A bought belt tensioner has to stand clear of the casting that it is screwed to; I need the piece between them.

The casting's face is zero and has an M10 thread. The belt runs from 16 to 36 mm above it. The tensioner is a toothed wheel without flanges, 32 mm wide, on a steel hub 30 mm across; wheel and hub end flush at the bottom, where a chamfer opens the wheel's bore to 31 mm. The hub's screw hole is 10.5 mm wide and lies 6 mm off its centre, so that turning the hub tightens the belt. The wheel must run free, with the belt wholly on it. Other moving parts begin 45 mm up. The belt pushes sideways with up to 500 N. 1,500 robots a year, one each.

The height decides whether the belt stays on the wheel. Anything from 4 to 16 mm would cover it. I take 8 mm: the wheel then spans 8 to 40 mm, with 8 mm to spare below the belt, 4 above, and 5 to the next moving parts.

The screw hole is 6 mm off the centre of a hub of 15 mm radius. A post of 9 mm radius just reaches the hub's edge, so 18 mm, as drawn, is the largest diameter that doesn't stand out under the turning wheel while all is centred. But an M10 screw has play in both 10.5 mm bores: its thread may measure only 9.73 mm, and the post can then shift by 0.77 mm against the hub. Inside its 0.5 mm chamfer the top face has a radius of 8.5 mm, so it reaches at most 6 + 8.5 + 0.77 = 15.27 mm from the hub's centre. The wheel's face begins at 15.5 mm, outside its own chamfer, and runs free. That chamfer matters: a wheel with a sharp edge there would need a post of 17 mm. I use all of the 18 mm, because a wide foot resists tipping: 500 N at 26 mm is only 13 N m, which the clamped screw holds easily.

The bore is 10.5 mm, like the hub's. It is a plain ring of C45, turned and drilled on the bar, parted off, faced and oiled.

The model, in build123d:

```python
"""A6 roller post."""

import math
from functools import cache
from typing import NamedTuple
from build123d import *

PZ = (0, 0, 1)
DRILL_POINT = 0.3  # length of a 118 degree point, in diameters


class Round(NamedTuple):
    """A turned shape along z."""
    outside: list  # (diameter, z)
    inside: list = ()
    grooves: list = ()  # (diameter, from, to)
    splines: list = ()  # (size, from, to): involute, module 1
    holes: list = ()
    standard: bool = False  # its splines are to DIN 5480


def polar(r, angle):
    return r * math.cos(math.radians(angle)), r * math.sin(math.radians(angle))


def steps(z, *lengths):
    """Outline points of cylinders in a row from z on, each given as (diameter, end). A slight step is a lead-in taper."""
    starts = [z, *(end + LEAD_IN * (0 < abs(d - following) < 0.5) for (d, end), (following, _) in zip(lengths, lengths[1:]))]
    return [point for start, (d, end) in zip(starts, lengths) for point in ((d, start), (d, end))]


LEAD_IN = 1
EDGE = 0.5
ROLLER_POST_L = (48, 8)
SPLINE_PLAY = 0.03
SPLINE_ANGLE, DIN_5480_TEETH = 25, {25: 24, 40: 38, 55: 54}
ROLLER_POSTS = [Round(steps(0, (18, length)), steps(0, (10.5, length))) for length in ROLLER_POST_L]


def outline(points, plane=Plane.XY, radius=0):
    """A sketch of straight sides, with its corners rounded."""
    clockwise = sum(a[0] * b[1] - a[1] * b[0] for a, b in zip(points, [*points[1:], points[0]])) < 0
    with BuildSketch(plane) as sketch:
        Polygon(*(points[::-1] if clockwise else points), align=None)
        if radius:
            fillet(sketch.vertices(), radius)
    return sketch.sketch


def spin(points, on=Plane.XY, mode=Mode.ADD):
    """Revolves points (radius, z) about the z of a face."""
    revolve(outline(points, Plane(on.origin, on.x_dir, -on.y_dir)), Axis(on.origin, on.z_dir), mode=mode)


def disc(d, z0, z1, on=Plane.XY, bore=0, mode=Mode.ADD):
    spin([(bore / 2, z0), (d / 2, z0), (d / 2, z1), (bore / 2, z1)], on, mode)


def cut_disc(d, z0, z1, on=Plane.XY, bore=0):
    disc(d, z0, z1, on, bore, Mode.SUBTRACT)


@cache
def hole_cutter(d, depth, drill_d, drill_depth, through, sink):
    points = [(0, sink[1]), (sink[0] / 2, sink[1]), (sink[0] / 2, 0), (d / 2, 0)] if sink else [(0, 0.2), (d / 2, 0.2)]
    if through:
        points += [(d / 2, depth + 0.2), (0, depth + 0.2)]
    else:
        points += [(d / 2, depth), *([(drill_d / 2, depth), (drill_d / 2, drill_depth)] if drill_d < d else []), (0, drill_depth + DRILL_POINT * drill_d)]
    mouth = 4 if sink else 2
    with BuildPart() as cutter:
        spin(points[:mouth] + [(r, -z) for r, z in points[mouth:]])
    return cutter.part


def drill(*sets):
    cutters = [place * hole_cutter(h.d, h.depth, h.drill_d(), h.drill_depth(), h.through, h.sink) for h in sets for place in h.places()]
    if cutters:
        add(cutters, mode=Mode.SUBTRACT)


def profile(shape):
    """The closed half section (radius, z) of a turned shape, with its square outer corners broken."""
    out = [(d / 2, z) for d, z in shape.outside]
    bore = [(d / 2, z) for d, z in shape.inside] or [(0, out[0][1])]
    if bore[-1][1] < out[-1][1]:
        bore += [(0, bore[-1][1]), (0, out[-1][1])]
    loop, points = list(dict.fromkeys(out + bore[::-1])), []
    for a, b, c in zip([loop[-1], *loop], loop, [*loop[1:], loop[0]]):
        u, v = Vector(b) - Vector(a), Vector(c) - Vector(b)
        size = min(EDGE, u.length / 2, v.length / 2)
        if b[0] and u.normalized().cross(v.normalized()).Z > 0.999 and size > 0.3:
            points += [(p.X, p.Y) for p in (Vector(b) - u.normalized() * size, Vector(b) + v.normalized() * size)]
        else:
            points.append(b)
    return points


def involute(angle):
    return math.tan(angle) - angle


def flanks(module, teeth, pressure, thinning, root, tip, count=3):
    """For each tooth, points up its one flank and down the other. The first tooth lies on x."""
    r, pressure = module * teeth / 2, math.radians(pressure)
    half = lambda q: (math.pi * module / 2 - thinning) / (2 * r) + involute(pressure) - involute(math.acos(min(1, r * math.cos(pressure) / q)))
    start = max(root, r * math.cos(pressure) - 0.1)
    radii = [root] * (start > root) + [start + (tip - start) * k / (count - 1) for k in range(count)]
    return [[polar(q, 360 * k / teeth + side * math.degrees(half(q))) for q in radii[::-side]] for k in range(teeth) for side in (-1, 1)]


def all_round(pitch, count):
    """The face inside a line that is repeated about z."""
    with BuildSketch() as sketch:
        make_face([edge for k in range(count) for edge in (Rot(0, 0, 360 * k / count) * pitch).edges()])
    return sketch.sketch


@cache
def toothed(*tooth_data):
    rise, fall, following = flanks(*tooth_data)[:3]
    with BuildLine() as tooth:
        ThreePointArc(*rise[-3:])
        Line(rise[-1], fall[0])
        ThreePointArc(*fall[:3])
        Polyline(*fall[2:], *following[:-2])
    return all_round(tooth.line, tooth_data[1])


def cut_teeth(tooth_data, z0, z1):
    wheel = toothed(*tooth_data)
    with BuildSketch(Plane.XY.offset(z0)) as gaps:
        Circle(tooth_data[-1] + 1)
        add(wheel, mode=Mode.SUBTRACT)
    extrude(gaps.sketch, z1 - z0, dir=PZ, mode=Mode.SUBTRACT)


def hobbed(module, teeth, pressure, thinning):
    """Module, teeth, pressure angle, thinning, root radius and tip radius."""
    r = module * teeth / 2
    return module, teeth, pressure, thinning, r - 1.25 * module, r + 1.03 * module


def din_5480(size, play, root, tip):
    teeth = DIN_5480_TEETH[size]
    shift = (size - teeth - 1.1) / 2
    return 1, teeth, 30, play - 2 * shift * math.tan(math.radians(30)), root, tip


def turn(shape):
    spin(profile(shape))
    for d, z0, z1 in shape.grooves:
        cut_disc(d + 12, z0, z1, bore=d)
    for size, z0, z1 in shape.splines:
        cut_teeth(din_5480(size, SPLINE_PLAY, size / 2 - 1.1, size / 2) if shape.standard else hobbed(1, size - 2, SPLINE_ANGLE, SPLINE_PLAY), z0, z1)
    drill(*shape.holes)


shape = ROLLER_POSTS[1]

with BuildPart() as piece:
    turn(shape)

result = piece.part
```
